- Stops an air piston softly at the end of its stroke, twice a second at most
- Sits in a round seat, 4.7 mm across and 0.9 deep, with an undercut 5.1 across and 0.5 high at the floor
- Piston face, flat and at least 6 mm across, must stop 1.8 mm above the seat's floor; one end of each piston has a driver slot 1 mm wide and 0.5 deep right across its middle, at any angle to the damper
- In some seats air arrives through a 3 mm hole in the middle of the floor; it must reach the whole piston face even while the piston rests here
- Resting load 35 N; the piston may sink in by a few tenths of a millimetre
- Must stay put without help when the piston leaves
- Lightly greased air, −10 to 60 °C
- Quantity: 20,000 a year

It has to give, recover and hold on by itself, which suits a moulded urethane, here TPU of 90 Shore A.

The ring is 5 mm across in a 4.7 mm seat. It goes in under pressure and swells into the undercut, so no adhesive is needed. A 0.15 mm chamfer on the lower edge starts it. The thickness of 1.8 mm comes straight from the stopping height, and half of it stands proud.

A 2.6 mm bore continues the air hole. With the piston resting on a closed ring, air would reach only that small circle, so a slot 1.2 mm wide and 0.6 deep crosses the face and feeds the rest.

What remains of the face is about 11 mm², so 35 N presses it with 3 MPa. Where the piston's driver slot lies square across this one, only about 9 mm² bears, and the pressure rises to 3.9 MPa. I expect it to sink 0.2 to 0.3 mm, still to be tested, which leaves the slot open.

The model, in build123d:

```python
"""Head damper. The slot lets air pass while the piston rests on it."""

from build123d import *

EDGE_BREAK = 0.15
DAMPER_D, DAMPER_BORE, DAMPER_T, DAMPER_SLOT_W, DAMPER_SLOT_DEPTH = 5, 2.6, 1.8, 1.2, 0.6  # urethane of 90 Shore A

with BuildPart() as damper:
    with BuildSketch():
        Circle(DAMPER_D / 2)
        Circle(DAMPER_BORE / 2, mode=Mode.SUBTRACT)
    extrude(amount=DAMPER_T)
    chamfer(damper.edges().group_by(Axis.Z)[0].sort_by(SortBy.RADIUS)[-1], EDGE_BREAK)
    with Locations((0, 0, DAMPER_T)):
        Box(DAMPER_SLOT_W, 2 * DAMPER_D, 2 * DAMPER_SLOT_DEPTH, mode=Mode.SUBTRACT)

result = damper.part
```
